Where a 10 mm copper water tube leaves a vacuum pump through the rim of its steel flange, an O-ring of 10 × 2 mm seals it in a pocket 13 mm across and 3 mm long, and this part closes the pocket's outer end; there are two a pump, 400 a year. The datum is the shoulder at the pocket's mouth: outward from it the hole is 14.5 mm across, with a full M16 × 1.5 thread from 2.5 mm on, and the flange's curved rim comes 16 to 18 mm out. The tube passes through the part and the second one sits 44 mm beside it; both are on the air side, get wet when the cold tube sweats, and come out by spanner whenever the tube is removed for washing.

The ring is already squeezed between tube and pocket, from 2 mm to 1.5. The follower only has to shut the pocket at a fixed length, so it must bottom on the shoulder and not on the rim.

A 14 mm nose lands on the shoulder just outside the 13 mm pocket. It is 6 mm long, which starts the follower's thread well past the tap's lead in the flange. The body measures 20 mm under the head, so the head stays at least 2 mm off the rim and cannot touch first. The 10.5 mm bore clears the tube by 0.25 mm a side and still backs the ring.

It is turned from 19 mm hexagon brass bar, so the spanner flats need no milling. Between the two heads there are 22 mm for the spanner. Brass does not rust under the sweating tube and comes loose readily from a steel thread. Its zinc does no harm, as it lies outside the seal.

The part in build123d (millimetres):

```python
"""Seal follower. Bottoms in the flange and shuts the O-ring's pocket."""

from build123d import *

FOLLOWER = (16, 1.5)
FOLLOWER_L = 20
FOLLOWER_NOSE = (14, 6)
FOLLOWER_HEAD = (19, 5)
FOLLOWER_BORE = 10.5
UP = (Align.CENTER, Align.CENTER, Align.MIN)
DOWN = (Align.CENTER, Align.CENTER, Align.MAX)


def hexagon(flats, h):
    with BuildPart() as piece:
        with BuildSketch():
            RegularPolygon(flats / 2, 6, major_radius=False)
        extrude(amount=h)
    return piece.part


with BuildPart() as piece:
    Cylinder(FOLLOWER_NOSE[0] / 2, FOLLOWER_NOSE[1], align=UP)
    with Locations((0, 0, FOLLOWER_L)):
        Cylinder(FOLLOWER[0] / 2, FOLLOWER_L - FOLLOWER_NOSE[1], align=DOWN)
        add(hexagon(*FOLLOWER_HEAD))
    Hole(FOLLOWER_BORE / 2)

result = piece.part
```
